Four of these per machine, 480 a year, carry a long splash panel in front of a grinding machine's coolant gutter.

Use the gutter's front face and the bolt hole in it as datum. The hole is 9 mm, for an M8 bolt. The gutter's face ends 29 mm above it and 27 mm below. The panel's bottom flange is flat and lies 31 mm above the hole, so that it passes over the gutter's edge. It has a hole for an M6 screw 25 mm in front of the gutter, and the panel's upright face stands 53 mm in front. The panel weighs about 5 kg in all. An operator may also rest an arm on it, so allow 100 N straight down at the panel's face on a single bracket. Everything gets wet with coolant.

An angle in 3 mm sheet does the job: a back against the gutter and a shelf under the panel, laser cut, bent and painted.

The back is 62 mm wide and reaches from 21 mm below the bolt to the shelf. The shelf's top lies 31 mm above the bolt, 2 mm clear of the gutter's edge. It runs 55 mm forward, so it supports the panel right under its face.

The arm's 100 N acts 50 mm in front of the bend. The shelf is 56 mm wide there and its section 56 x 3² / 6 = 84 mm³, so the stress is 5000 / 84 = 60 MPa, safe for this steel. The single bolt holds the same moment against the back's lower edge.

One side of the back has a third flange, turned forward and cut off at a slant below. The holes are 9 mm in the back and 6.6 mm in the shelf.

The model, in build123d:

```python
"""Panel bracket. The gutter's front face is at y = -27 and the bolt's axis at x = 0, z = 912; forward is -y and up is +z."""

from build123d import *

CUT = Mode.SUBTRACT
STANDING = (Align.CENTER, Align.CENTER, Align.MIN)
SKETCH_PLANES = {"X": Plane.YZ, "Y": Plane.XZ, "Z": Plane.XY}
SIDES = {"+X": ((0, 1, 0), (1, 0, 0)), "-X": ((0, -1, 0), (-1, 0, 0)), "+Y": ((-1, 0, 0), (0, 1, 0)), "-Y": ((1, 0, 0), (0, -1, 0)),
         "+Z": ((1, 0, 0), (0, 0, 1)), "-Z": ((1, 0, 0), (0, 0, -1))}
CENTRE = [(0, 0)]


def span(size, at=0):
    return size if isinstance(size, (tuple, list)) else (at - size / 2, at + size / 2)


def length(ends):
    return abs(ends[1] - ends[0])


def onward(start, long):
    return start, start + long


def grid(us, vs):
    return [(u, v) for u in us for v in vs]


def spot(axis, at, point):
    """A point from its place along an axis and its two other coordinates, in the order x, y, z."""
    k = "XYZ".index(axis)
    return (*point[:k], at, *point[k:2])


def on(side, at, points=CENTRE, frame=Pos(), turn=0):
    """Places on a face that looks to that side, with their z out of it."""
    return [frame * Plane(spot(side[1], at, point), *SIDES[side]).location * Rot(0, 0, turn) for point in points]


CLEAR = {4: 4.5, 5: 5.5, 6: 6.6, 8: 9, 10: 11, 12: 13.5, 16: 17.5}
SHEET = 2
TABLE_W = 350
SWIVEL_W = 250
GUTTER_Y = (-27, (TABLE_W - SWIVEL_W) / 2)
GUTTER_Z = (885, 941)
GUTTER_T = 3
PANEL_Y = -80
PANEL_Z = (943, 1107)
BRACKETS_X = range(-580, 492, 357)
BRACKET_W = 56
BRACKET_BOLTS = grid(BRACKETS_X, [912])
PANEL_BOLTS = grid(BRACKETS_X, [-52])


def outline(points):
    """A sketch through corners (u, v) or (u, v, radius)."""
    with BuildSketch(mode=Mode.PRIVATE) as sketch:
        Polygon(*[point[:2] for point in points], align=None)
        for u, v, *r in points:
            if any(r):
                fillet(sketch.vertices().sort_by_distance((u, v, 0))[0], r[0])
    return sketch.sketch


def pull(sketch, ends, axis="Z", mode=Mode.ADD):
    start, way = min(span(ends)), spot(axis, 1, (0, 0))
    extrude(Pos(spot(axis, start, (0, 0))) * (SKETCH_PLANES[axis] * sketch), length(span(ends)), dir=way, mode=mode)


def prism(points, ends, axis="Z", mode=Mode.ADD):
    pull(outline(points), ends, axis, mode)


def rod(d, ends, points=CENTRE, axis="Z", mode=Mode.ADD):
    with Locations(*on("+" + axis, min(span(ends)), points)):
        Cylinder(d / 2, length(span(ends)), align=STANDING, mode=mode)


def bore(d, ends, points=CENTRE, axis="Z"):
    rod(d, ends, points, axis, CUT)


def folded(points, ends, axis="X", t=SHEET):
    """Sheet with one face along the points and its thickness on their left, bent to an inner radius of one thickness."""
    ways = [(Vector(b) - Vector(a)).normalized() for a, b in zip(points, points[1:])]
    near, far = [], []
    for point, before, after in zip(points, ways[:1] + ways, ways + ways[-1:]):
        turn, other = before.cross(after).Z, Vector(point) + Vector(0, 0, t).cross(before + after) / (1 + before.dot(after))
        radii = (0, 0) if abs(turn) < 1e-9 else (2 * t, t) if turn > 0 else (t, 2 * t)
        near.append((*point, radii[0]))
        far.append((other.X, other.Y, radii[1]))
    prism(near + far[::-1], ends, axis)


with BuildPart() as part:
    face, top, low, side = GUTTER_Y[0], PANEL_Z[0], GUTTER_Z[0] + 6, BRACKET_W / 2 + 2 * GUTTER_T
    folded([(side, PANEL_Y), (side, face), (-BRACKET_W / 2, face)], (low, top - 2 * GUTTER_T), "Z", GUTTER_T)
    prism([(PANEL_Y, top - 10), (PANEL_Y, low), (face - 12, low)], 2 * BRACKET_W, "X", CUT)
    folded([(face, low), (face, top), (PANEL_Y - 2, top)], BRACKET_W, t=GUTTER_T)
    bore(CLEAR[8], (face - GUTTER_T, face), [(0, BRACKET_BOLTS[0][1])], "Y")
    bore(CLEAR[6], onward(top, -GUTTER_T), [(0, PANEL_BOLTS[0][1])])

result = part.part
```
